The service opening of a control cabinet in a greenhouse, 370 × 270 mm with M4 nuts behind its frame, needs a removable cover that keeps dripping water out. From the opening's centre, the nuts lie at ±198 mm across on three heights, 0 and ±148 mm, and at 0 across on ±148 mm. A 3 mm foam gasket, squeezed to 2 mm, lies between, and a louvred filter vent snaps into the middle: it needs a square hole of 125 mm in sheet 2 mm thick. We build 20 cabinets a year.

The vent's barbs fix the thickness at 2 mm, and the cover is a plain flat plate cut by laser.

It measures 420 × 320 mm, so it overlaps the opening by 25 mm all round and backs the whole gasket. Eight screws go through 4.5 mm holes, 12 mm in from the edge. They are at most 198 mm apart. So thin a plate still bows a little between them: soft foam presses with about 0.03 N/mm² at 2 mm, and lifts the edge midway by roughly 0.6 mm. About 0.4 mm of squeeze is left there, so the foam still bears all round, but with less to spare than at the screws.

Aluminium 5052 doesn't rust at the cut edges of the vent hole, where the vent's barbs may scratch the coat. The cover also weighs only about 0.65 kg, so one hand holds it while the other starts the screws. The corners are rounded to 8 mm. Powder coat finishes it.

CAD program (build123d, mm):

```python
"""Cover of the cabinet's service opening. y runs across and z up; the opening's centre lies at y = 0, z = 565."""

from build123d import *

CUT = Mode.SUBTRACT
CLEAR = {3: 3.4, 4: 4.5, 5: 5.5, 6: 6.6, 8: 9}
TOWER_T = 2
DOOR_W = 420
DOOR_H = 320
DOOR_Z = 565
VENT_HOLE = 125
DOOR_SCREWS = [(y, DOOR_Z + z) for y in (-198, 0, 198) for z in (-148, 0, 148) if y or z]

with BuildPart() as door:
    with BuildSketch(Plane.YZ):
        with Locations((0, DOOR_Z)):
            RectangleRounded(DOOR_W, DOOR_H, 8)
            Rectangle(VENT_HOLE, VENT_HOLE, mode=CUT)
        with Locations(*DOOR_SCREWS):
            Circle(CLEAR[4] / 2, mode=CUT)
    extrude(amount=TOWER_T)

result = door.part
```
